- A glowing blue ring that ends a drone's motor pod at the bottom and marks the aircraft at dusk.
- Datum: the pod's axis and its lower rim.
- Pod rim: 98.9 mm outside and 96.9 mm inside, widening slightly upward.
- Lamp strip: self-adhesive, stands on the ring's upper edge inside the pod and shines down into it. It measures 92.4 mm inside, 95.6 mm outside and 4 mm high.
- A motor bell of 87 mm diameter spins inside; keep at least 2 mm from it.
- Propeller blades sweep 13 mm below the rim.
- The ring carries only its own weight and the strip's.
- Sun, rain, -10 to 40 °C.
- Two per aircraft, 100 a year.

Light has to travel down through the wall and leave at the outside, so the ring is blue acrylic. It is fully round, and turning it from tube wastes little and gives clean faces.

Left smooth, though, the outside would stay nearly dark. Light enters the upper edge within 42° of the vertical and first meets the tapered outside at 43° or more from square, where acrylic reflects all beyond 42°; most of it would leave at the lower edge. The tapered outside is therefore rubbed evenly matt with 400-grit paper before the ring is bonded, so that it scatters the light outward; the upper edge and the bore stay smooth.

The bore is 92 mm, which clears the bell by 2.5 mm all round.

A spigot of 96.2 mm, 3 mm high, enters the pod and centres the ring for bonding. Its upper edge is 2.1 mm wide, enough for the 1.6 mm strip to stand on and shine straight down.

Below the rim the ring shows for 9.9 mm. Its outside tapers from 98.6 mm at the top to 97 mm at the bottom and so carries on the pod's curve. About 3 mm remain to the blades.

The shoulder between spigot and outside is 1.2 mm wide. It meets the pod's rim with 0.1 mm for adhesive, which is enough for so light a part.

The part in CadQuery (millimetres):

```python
"""Light ring, upright on the pod's axis; its lower face is at z = 0 and the pod's lower rim at z = 10."""

import cadquery as cq

BOND = 0.1
RING_H = 10
RING_BORE = 92
RING_D = (97, 98.6)
RING_SPIGOT = (96.2, 3)


def make_light_ring():
    return (
        cq.Workplane("XZ")
        .polyline([
            (RING_BORE / 2, 0),
            (RING_D[0] / 2, 0),  # the tapered outside is rubbed matt with 400-grit paper, to let the light out; upper edge and bore stay smooth
            (RING_D[1] / 2, RING_H - BOND),
            (RING_SPIGOT[0] / 2, RING_H - BOND),
            (RING_SPIGOT[0] / 2, RING_H + RING_SPIGOT[1]),
            (RING_BORE / 2, RING_H + RING_SPIGOT[1]),
        ])
        .close()
        .revolve(360, (0, 0, 0), (0, 1, 0))
    )


result = make_light_ring()
```
